- Fixes a lever's rose to the door, holds its bearing and stops the lever at 45 degrees either way. One shape serves both faces of the door.
- Datum: spindle axis on the door's face, z outward, x along the lever.
- Door: 54 mm bore.
- Cover: inside 62.2 mm across at z 1.4, above its lead-in, narrowing 1 degree a side; rests at z 11.1. A 58 x 2 O-ring at z 8.4 grips it. Its 2.5 mm peg enters 1.5 mm at x 20.
- Bush: 17.45 mm across at z 11.1, tapering 1 degree a side.
- Lock pin: 4.8 mm, at x -20.
- Two M4 countersunk screws at radius 21, on 45 degree diagonals; 6 mm posts end at z 3.
- Return spring: inside 22, outside 26, z 0.1 to 8.4; legs 9.2 mm apart astride the 45 degree line, to radius 21.
- Stop washer: radius 16.5, z -1.6 to -0.1; two 110 degree gaps, root radius 12.5, centred 105 degrees either side of that line; corners rounded 0.5 mm. Its tab, 9.2 mm wide on that line at radius 13.9 to 15.4, rises to z 8.2 and turns with the lever.
- Load: 13.6 N m on the stops.
- 100,000 a year.

Bosses, stops and bearing seat in one piece, 100,000 times a year, call for a zinc die casting. Only the O-ring's groove is turned: 2.6 mm wide, 58.6 mm at its floor.

The web is 2.5 mm thick at the top, with 3 mm ribs in place of mass. Four screw bosses, of which two are used, let one casting serve either face. One boss also stands between the return spring's legs.

Each stop spans 20 degrees, which leaves the washer's 110 degree gap 45 degrees of swing each way. At 13.6 N m a stop takes 460 N on 3.75 mm², or 123 MPa. Feet join the stops to neighbouring bosses.

Four lugs reach 26.8 mm radius and centre the plate in the bore. Four spikes, 2.5 mm long at 29.5 mm radius, bite the wood outside it and keep the rose from turning. The bush's hole tapers 1 degree, so the draft is also its seat.

The model, in FreeCAD:

```python
"""Backplate. One casting for both sides, so it has four screw bosses, of which two are used."""

import FreeCAD as App
import Part
from FreeCAD import Vector
from math import asin, atan2, cos, degrees, radians, sin, sqrt, tan

FACE_BORE = 54
DRAFT = 1.5
SEAT_DRAFT = 1
PLAY = 0.1  # a side, between cast and stamped pieces
ROSE_D = 64
ROSE_H = 12
COVER_T = 0.9
PIN_X, PIN_HOLE = -20, 6.6
RIM_R, RIB_W, RIB_Z, RIB_END, BOSS_W, LUG_W, LUG_R, LUG_H = 28, 3, 0.5, 6, 9, 4, 23.6, 1.5
POST_D = 6
POST_R = 21
POST_ANGLE = 45
WEB_T, TUBE_D, TUBE_Z = 2.5, 8.4, 1.6  # backplate's web and the pin's guide
O_RING_Z = 8.4
GLAND_D, GLAND_W, LIP_D = 58.6, 2.6, 60.8  # the O-ring's groove
SPIKE_R, SPIKE_ANGLE, SPIKE_BASE, SPIKE_H, SPIKE_TAPER = 29.5, 10, (2.6, 1.8), 2.5, 15  # bite into the door, so that the rose can't turn
PEG_X = 20
PEG_D = 2.5
POST_SEAT = 3
SCREW_HOLE = 4.5
SCREW_HEAD = 9
BEARING_D, BEARING_Z = 20.2, 0.2  # the boss is set back from the stop washer, so that the bush takes the lever's tilt
BUSH_D = 17.4
PLATE_H = ROSE_H - COVER_T
WEB_Z = PLATE_H - WEB_T
WASHER_T = 1.5
STOP_R, STOP_W = 13.5, 3.8
STOP_ANGLE, STOP_SPAN, STOP_FOOT = 105, 20, 14  # degrees: a stop on each side of the tab, and both bear either way
WASHER_Z = -PLAY - WASHER_T

ORIGIN = Vector(0, 0, 0)
Z_AXIS = Vector(0, 0, 1)


def slope(depth, angle=DRAFT):
    return depth * tan(radians(angle))


def point(radius, angle, z):
    return Vector(radius * cos(radians(angle)), radius * sin(radians(angle)), z)


def sector(z, inner, outer, start, end, margin=0):
    """Part of a ring, between two angles, with a margin all round."""
    inner, outer = inner - margin, outer + margin
    middle = (start + end) / 2
    inner_turn, outer_turn = degrees(asin(margin / inner)), degrees(asin(margin / outer))
    a, b = point(inner, start - inner_turn, z), point(inner, end + inner_turn, z)
    c, d = point(outer, end + outer_turn, z), point(outer, start - outer_turn, z)
    return Part.Wire([
        Part.Arc(a, point(inner, middle, z), b).toShape(),
        Part.LineSegment(b, c).toShape(),
        Part.Arc(c, point(outer, middle, z), d).toShape(),
        Part.LineSegment(d, a).toShape(),
    ])


def frustum(x, y, z, width, length, height, growth):
    """Rectangular block, centred on x and y, that widens by the growth from z upwards."""
    top_width, top_length = width + growth, length + growth
    solid = Part.makeWedge(
        -width / 2, 0, -length / 2, -top_length / 2, -top_width / 2,
        width / 2, height, length / 2, top_length / 2, top_width / 2,
    )
    solid.rotate(ORIGIN, Vector(1, 0, 0), 90)
    solid.translate(Vector(x, y, z))
    return solid


def block(left, y, z, width, length):
    """Rectangular block that widens by the draft, from z up to the web."""
    height = WEB_Z - z
    return frustum(left + width / 2, y, z, width, length, height, 2 * slope(height))


def pocket_outline(z, corner=2.5):
    """Circle less the four screw bosses, with round corners, drawn in by the draft at z."""
    inset = slope(z)
    rim, half, radius = RIM_R - inset, BOSS_W / 2 + inset, corner - inset
    # Centre of a round corner, which is the same at every height
    side = BOSS_W / 2 + corner
    along = sqrt((RIM_R - corner) ** 2 - side**2)
    turn = degrees(atan2(side, along))
    middle = radians((turn - 90) / 2)
    mid_x, mid_y = along + radius * cos(middle), side + radius * sin(middle)
    curves = (
        Part.Arc(point(rim, -turn, z), Vector(mid_x, -mid_y, z), Vector(along, -half, z)),
        Part.LineSegment(Vector(along, -half, z), Vector(POST_R, -half, z)),
        Part.Arc(Vector(POST_R, -half, z), Vector(POST_R - half, 0, z), Vector(POST_R, half, z)),
        Part.LineSegment(Vector(POST_R, half, z), Vector(along, half, z)),
        Part.Arc(Vector(along, half, z), Vector(mid_x, mid_y, z), point(rim, turn, z)),
        Part.Arc(point(rim, turn, z), point(rim, 45, z), point(rim, 90 - turn, z)),
    )
    return Part.Wire([
        curve.toShape().rotated(ORIGIN, Z_AXIS, POST_ANGLE + quarter)
        for quarter in (0, 90, 180, 270)
        for curve in curves
    ])


grooved = True

# Rim, with the O-ring's groove
step = O_RING_Z - GLAND_W / 2
rim_r = ROSE_D / 2 - COVER_T - 1.5 * PLAY
lip_h = PLATE_H - step
plate = Part.makeCone(rim_r, rim_r - slope(step, SEAT_DRAFT), step).fuse(
    Part.makeCone(LIP_D / 2, LIP_D / 2 - slope(lip_h, SEAT_DRAFT), lip_h, Vector(0, 0, step))
)
if grooved:
    groove = Part.makeCylinder(ROSE_D / 2, GLAND_W, Vector(0, 0, step)).cut(
        Part.makeCylinder(GLAND_D / 2, GLAND_W, Vector(0, 0, step))
    )
    plate = plate.cut(groove)

# Pocket between the screw bosses
plate = plate.cut(Part.makeLoft([pocket_outline(0), pocket_outline(WEB_Z)], True, True))

# Bearing boss, and the guide of the pin or release tool
for x, d, z in ((0, BEARING_D, BEARING_Z), (PIN_X, TUBE_D, TUBE_Z)):
    height = WEB_Z - z
    guide = Part.makeCone(d / 2, d / 2 + slope(height, SEAT_DRAFT), height, Vector(x, 0, z))
    # The guide's seam faces the rim, where a lug covers it
    plate = plate.fuse(guide.rotated(Vector(x, 0, 0), Z_AXIS, 180)).removeSplitter()
plate = plate.makeFillet(
    0.3, [edge for edge in plate.Edges if abs(edge.CenterOfMass.z - WEB_Z) < 0.01]
)

# A rib to the rim, and a rib from a screw boss to a stop
boss = POST_R * cos(radians(POST_ANGLE))
for left, inner, width, length in (
    (-RIB_W / 2, STOP_R + 1, RIB_W, RIM_R - STOP_R),
    (-boss, STOP_R - 0.2, boss + RIB_END, RIB_W),
):
    rib = block(left, -inner - length / 2, RIB_Z, width, length)
    plate = plate.fuse(rib).removeSplitter()

# The drive washer's stops, on feet that run into two screw bosses
for way in (1, -1):
    end = POST_ANGLE + way * (STOP_ANGLE + STOP_SPAN / 2)
    foot_angles = sorted((end, end - way * (STOP_SPAN + STOP_FOOT)))
    stop_angles = sorted((end, end - way * STOP_SPAN))
    height = WEB_Z - RIB_Z
    foot = Part.makeLoft(
        [
            sector(RIB_Z, STOP_R, STOP_R + STOP_W, *foot_angles),
            sector(WEB_Z, STOP_R, STOP_R + STOP_W, *foot_angles, margin=slope(height)),
        ],
        True,
        True,
    )
    stop = Part.Face(sector(RIB_Z, STOP_R, STOP_R + STOP_W, *stop_angles)).extrude(
        Vector(0, 0, WASHER_Z - RIB_Z)
    )
    plate = plate.fuse(foot).removeSplitter()
    plate = plate.fuse(stop).removeSplitter()

# Four lugs centre the plate in the door's bore, and four spikes key it to the door's face
for z, outer in ((0.3, RIM_R + 1), (-LUG_H, FACE_BORE / 2 - 2 * PLAY)):
    draft = slope(z + LUG_H)
    lug = block(LUG_R - draft, 0, z, outer - LUG_R, LUG_W + 2 * draft)
    for angle in (0, 90, 180, 270):
        plate = plate.fuse(lug.rotated(ORIGIN, Z_AXIS, angle)).removeSplitter()

narrowing = 2 * slope(SPIKE_H, SPIKE_TAPER)
spike = frustum(
    SPIKE_R, 0, -SPIKE_H, SPIKE_BASE[0] - narrowing, SPIKE_BASE[1] - narrowing, SPIKE_H, narrowing
)
for angle in (SPIKE_ANGLE, 180 - SPIKE_ANGLE, 180 + SPIKE_ANGLE, -SPIKE_ANGLE):
    plate = plate.fuse(spike.rotated(ORIGIN, Z_AXIS, angle))

# Holes for bush, pin, screws and peg; seats of the posts
for x, d in ((0, BUSH_D), (PIN_X, PIN_HOLE)):
    plate = plate.cut(
        Part.makeCone(d / 2 - slope(PLATE_H, SEAT_DRAFT), d / 2, PLATE_H, Vector(x, 0, 0))
    )

screw_r = SCREW_HOLE / 2 - slope(POST_SEAT, SEAT_DRAFT)
head_r = SCREW_HEAD / 2 + PLAY
seat_r = POST_D / 2 + 2 * PLAY
for quarter in (0, 90, 180, 270):
    post = point(POST_R, POST_ANGLE + quarter, 0)
    plate = plate.cut(
        Part.makeCone(screw_r, screw_r + slope(PLATE_H, SEAT_DRAFT), PLATE_H, post)
    )
    plate = plate.cut(
        Part.makeCone(0, head_r, head_r, post + Vector(0, 0, PLATE_H - head_r))
    )
    plate = plate.cut(Part.makeCone(seat_r, seat_r - slope(POST_SEAT), POST_SEAT, post))
plate = plate.cut(Part.makeCylinder(PEG_D / 2 + 2 * PLAY, PLATE_H, Vector(PEG_X, 0, 0)))

result = plate.removeSplitter()
Part.show(result)
```
